- Holds the idler at the far end of a printer's toothed belt, and slides to tension it.
- Datum: the idler's axis with the belt slack. x points away from the motor, z along the axis.
- Idler: ball bearing 4 x 13 x 5 on a 4 x 12 mm pin. The 6 mm belt runs straight on it, teeth inward, and has no flanges to guide it.
- Guide: a pocket 18.4 mm (y) by 12.8 mm (z), corners bevelled about 1.6 mm, closed by a wall at x = 28.
- An M3 x 16 screw comes through that wall, its head seated at x = 32, and draws the idler outward by up to 4 mm. It must never touch the belt.
- Load: 80 N at the motor's peak, as both runs pull; about 30 N at all times.
- Two per machine, 3,000 a year, at room temperature.

Belt tension pulls the fork lengthwise, so it is printed on its side, with the layers running along the pull. It is solid PLA, which is stiff and stays cool here. PLA creeps slowly under a standing load, and the tension screw can make that up.

The body is 18 x 12.4 mm and slides with 0.2 mm of play a side. It is 30 mm long, so 4 mm remain to the wall for take-up. The cheeks stand 7 mm apart and reach past the belt, so they guide its edges in place of flanges. Cones on them touch only the bearing's inner ring.

Both cheeks are reamed in line to 3.97 mm for the pin. At 80 N it presses on them with 80 / (2 x 4 x 2.5) = 4 MPa. A lock nut slides in from the side, with 3 mm of wall behind it to take the pull. At full take-up the screw's tip stays 4 mm from the belt.

The model, in CadQuery:

```python
"""Idler fork."""

import math
import cadquery as cq

SIDES = (-1, 1)
LEAD_IN = 0.5
M3_PASS = 3.3
NUT_FLATS, LOCK_NUT_THICK = 5.5, 4
TRAP_FLATS, TRAP_GRIP, TRAP_PLAY = 5.8, NUT_FLATS - 0.08, 0.3  # a slot narrows to a seat that pinches its nut
BEARING_BORE = 4
BEARING_D = 13
BEARING_WIDE = 5
PIN_PRESS = BEARING_BORE - 0.03
BELT_TIP = 0.95
IDLER_R = BEARING_D / 2 + BELT_TIP
FORK_TIP, FORK_BACK, FORK_HALF, FORK_WIDE, FORK_GAP = -6, 24, 9, 12.4, 7
FORK_BEVEL, FORK_SLACK = 1.6, 4
TENSION_SEAT = FORK_BACK + FORK_SLACK + 4
TENSION_NUT = TENSION_SEAT - 11


def both(half):
    """A half outline and its mirror image across the first coordinate's zero."""
    return [*half, *[(-a, b) for a, b in reversed(half)]]


def fork_section():
    wide, half = FORK_WIDE / 2, FORK_HALF
    return both([(half - FORK_BEVEL, -wide), (half, FORK_BEVEL - wide), (half, wide - FORK_BEVEL), (half - FORK_BEVEL, wide)])


def bearing_pads(body, y):
    """Two cones that locate a bearing's inner ring between cheeks, and the hole for its pin."""
    for s in SIDES:
        pad = cq.Solid.makeCone(
            8 / 2, 6.2 / 2, (FORK_GAP - BEARING_WIDE) / 2,
            pnt=cq.Vector(0, y, s * FORK_GAP / 2), dir=cq.Vector(0, 0, -s),
        )
        body = body.union(cq.Workplane(obj=pad))
    pin = cq.Workplane("XY", origin=(0, y, -FORK_WIDE / 2)).circle(PIN_PRESS / 2).extrude(FORK_WIDE)
    return body.cut(pin)


def nut_trap():
    """The lock nut's seat, and the slot by which the nut comes in from +Y."""
    trap = LOCK_NUT_THICK + TRAP_PLAY
    at = (TENSION_NUT, 0, 0)
    nut = cq.Workplane("YZ", origin=at).polygon(6, TRAP_GRIP / math.cos(math.pi / 6)).extrude(-trap)
    outline = both([(TRAP_GRIP / 2, 0), (TRAP_GRIP / 2, 1.6), (TRAP_FLATS / 2, 3.2), (TRAP_FLATS / 2, FORK_HALF + 1)])
    slot = cq.Workplane("ZY", origin=at).polyline(outline).close().extrude(trap)
    return nut.union(slot)


fork = (
    cq.Workplane("YZ", origin=(FORK_TIP, 0, 0))
    .polyline(fork_section()).close()
    .extrude(FORK_BACK - FORK_TIP)
    .faces(">X").edges().chamfer(LEAD_IN)
)
gap = (
    cq.Workplane("XY", origin=(FORK_TIP, 0, 0))
    .box(IDLER_R + 2 - FORK_TIP, 2 * FORK_HALF, FORK_GAP, centered=(False, True, True))
)
fork = bearing_pads(fork.cut(gap), 0)

# at full take-up the screw's tip stays 4 from the belt
screw_hole = cq.Workplane("ZY", origin=(FORK_BACK, 0, 0)).circle(M3_PASS / 2).extrude(FORK_BACK - IDLER_R)
fork = fork.cut(screw_hole).cut(nut_trap())

result = fork
```
